Split logs lie across this rail, one of four in the floor of an outdoor firewood rack. It fills the 1,369 mm between two 3 mm end plates, each 25 mm wide, and stands on three levelling feet, at its middle and 343.75 mm to each side; each foot turns in an M8 nut under the rail that centres itself with a 10.4 mm round pilot, 0.9 mm high, and the stud may rise 18.5 mm above the rail's underside. The worst-placed rail carries 2.94 kN spread along its length, rain gets at it all year, and the factory needs 80,000 a year.

Between feet the rail spans only 344 mm. The load is 2.15 N/mm, so the bending over a foot is about 0.107 x 2.15 x 344² = 27.2 N m. In 25 mm square steel tube with a 1.5 mm wall, that is 39 MPa where the foot's hole weakens the lower wall. The wall right beside a nut is stressed far more by the foot's own push, and that needs a load test.

The tube is hollow enough for the stud to rise inside it. Three 10.5 mm holes, in the bottom wall only, take the nuts' pilots; the top stays whole under the logs.

Once its ends are closed the tube would trap water, so two 6 mm drains go through the bottom wall, 15 mm from each end. S235 tube is sawn to 1,369 mm and drilled, the end plates and nuts are welded on, and only then is it powder coated outside, with the nuts' threads masked.

The part in CadQuery (millimetres):

```python
"""Floor rail, stood on end: its length runs up z from one end at z = 0, and its underside faces -y."""

import cadquery as cq

TUBE, TUBE_R = 25, 2.5
WALL = 1.5
LENGTH = 1400
THICK = 3
DRAIN = 6  # vents each welded tube and drains it at its lowest point
DRAIN_END = 15  # from a floor rail's ends
SEAT_HOLE = 10.5
HALF = TUBE / 2
BEAM_L = LENGTH - TUBE
FLOOR_RAIL_L = BEAM_L - 2 * THICK
FOOT_X = (-BEAM_L / 4, 0, BEAM_L / 4)
FLOOR_RAIL_HOLES = [(SEAT_HOLE, FLOOR_RAIL_L / 2 + x) for x in FOOT_X] + [(DRAIN, z) for z in (DRAIN_END, FLOOR_RAIL_L - DRAIN_END)]


def square_tube(length):
    outer = cq.Workplane("XY").rect(TUBE, TUBE).extrude(length).edges("|Z").fillet(TUBE_R)
    bore = (
        cq.Workplane("XY")
        .rect(TUBE - 2 * WALL, TUBE - 2 * WALL)
        .extrude(length)
        .edges("|Z")
        .fillet(TUBE_R - WALL)
    )
    return outer.cut(bore)


rail = square_tube(FLOOR_RAIL_L)
for d, z in FLOOR_RAIL_HOLES:
    rail = rail.cut(cq.Workplane("XZ", origin=(0, -HALF, z)).circle(d / 2).extrude(-HALF))

result = rail
```
